Design the cover for the middle of a robot mower's wheel, where it hides the wheel's screws. It sits in a round well, 76.2 mm across at the floor and 76.8 at the mouth, 10.8 mm deep. Three lugs, each 12 mm wide and 120° apart, reach in from the well's wall to a radius of 37.5 mm; their undersides lie 2.4 mm above the floor. Three screw heads, 2.9 mm high, stand on a 58 mm circle. The cap must go on by hand, stay on when the wheel brushes stones and hedges, and come off with a screwdriver whenever the wheel is removed. It sees sun, rain and wet grass. Yearly need: 20,000.

Since the cap is removed for every wheel repair, its catch has to bend many times. PP does this well, and a moulded snap needs no further parts. The grade must be UV-stabilised, since plain PP turns brittle in the sun and the catch would crack.

The cap is a shallow cup with a 1.8 mm face and a skirt of about 1.4 mm. A bead of 76 mm diameter round the skirt's foot passes under the lugs and engages them by 0.5 mm. The back of the bead slopes at 45°, so a firm pull frees it without tearing; a square back would lock. A notch 6 mm wide, midway between two lugs where the skirt is free to flex, takes the screwdriver. The hollow leaves 6.5 mm above the screw heads. The face stands 0.4 mm proud of the well's edge.

The part in FreeCAD (millimetres):

```python
"""Wheel cap. Its skirt ends in a bead that snaps under the lugs of the well; the bead's back slopes at 45 degrees, so that it can be prised off.
z points outward along the wheel's axis from the middle of the tyre: the well's floor lies at z = 19.2. The lugs stand at 60, 180 and 300 degrees."""

import math
import FreeCAD as App
import Part
from FreeCAD import Vector

WHEEL_W = 60
CAP_D = 76
DISC_T = 2.2
DISC_SEAT = 17
CAP_FOOT = DISC_SEAT + DISC_T
CAP_BEAD = 0.55
BEAD_Z, LUG_Z = CAP_FOOT + 1, CAP_FOOT + 2.4
PRY_W, PRY_DEPTH, PRY_ANGLE = 6, 2.2, 120  # notch for a screwdriver


def tan(angle):
    return math.tan(math.radians(angle))


def turned(*profile):
    """A body of revolution about z through (radius, z)."""
    points = [Vector(x, 0, z) for x, z in profile]
    face = Part.Face(Part.makePolygon(points + points[:1]))
    return face.revolve(Vector(0, 0, 0), Vector(0, 0, 1), 360)


def outline(size, x, radius, grow, z):
    """An oblong around (x, 0) with round corners, grown all round."""
    corners = []
    for i, (s, t) in enumerate(((-1, -1), (1, -1), (1, 1), (-1, 1))):
        centre = Vector(x + s * (size[0] / 2 - radius), t * (size[1] / 2 - radius), z)
        angles = [math.radians(180 + 90 * i + a) for a in (0, 45, 90)]
        corners.append([centre + Vector(math.cos(a), math.sin(a), 0) * (radius + grow) for a in angles])
    edges = []
    for corner, following in zip(corners, corners[1:] + corners[:1]):
        edges.append(Part.Arc(*corner).toShape())
        edges.append(Part.LineSegment(corner[2], following[0]).toShape())
    return Part.Wire(edges)


def drafted(size, x, radius, tip, root, draft):
    """A prism that has its full outline at its root, and narrows toward its tip."""
    return Part.makeLoft([outline(size, x, radius, -abs(root - z) * tan(draft), z) for z in (root, tip)], True, True)


def cap_hollow():
    r, roof = CAP_D / 2 - CAP_BEAD, WHEEL_W / 2 - 1.4
    return turned((0, CAP_FOOT), (r - 1.4, CAP_FOOT), (r - 1.7, roof), (0, roof))


r, face = CAP_D / 2 - CAP_BEAD, WHEEL_W / 2 + 0.4
cap = turned((0, face), (r - 0.6, face), (r - 0.15, face - 0.5), (r, LUG_Z), (r + CAP_BEAD, LUG_Z - CAP_BEAD), (r + CAP_BEAD, BEAD_Z), (r - 0.1, CAP_FOOT), (0, CAP_FOOT))
notch = drafted((2 * PRY_DEPTH, PRY_W), r, 1, CAP_FOOT, face, 1)
notch.rotate(Vector(0, 0, 0), Vector(0, 0, 1), PRY_ANGLE)
cap = cap.cut(cap_hollow()).cut(notch)

result = cap.removeSplitter()
Part.show(result)
```
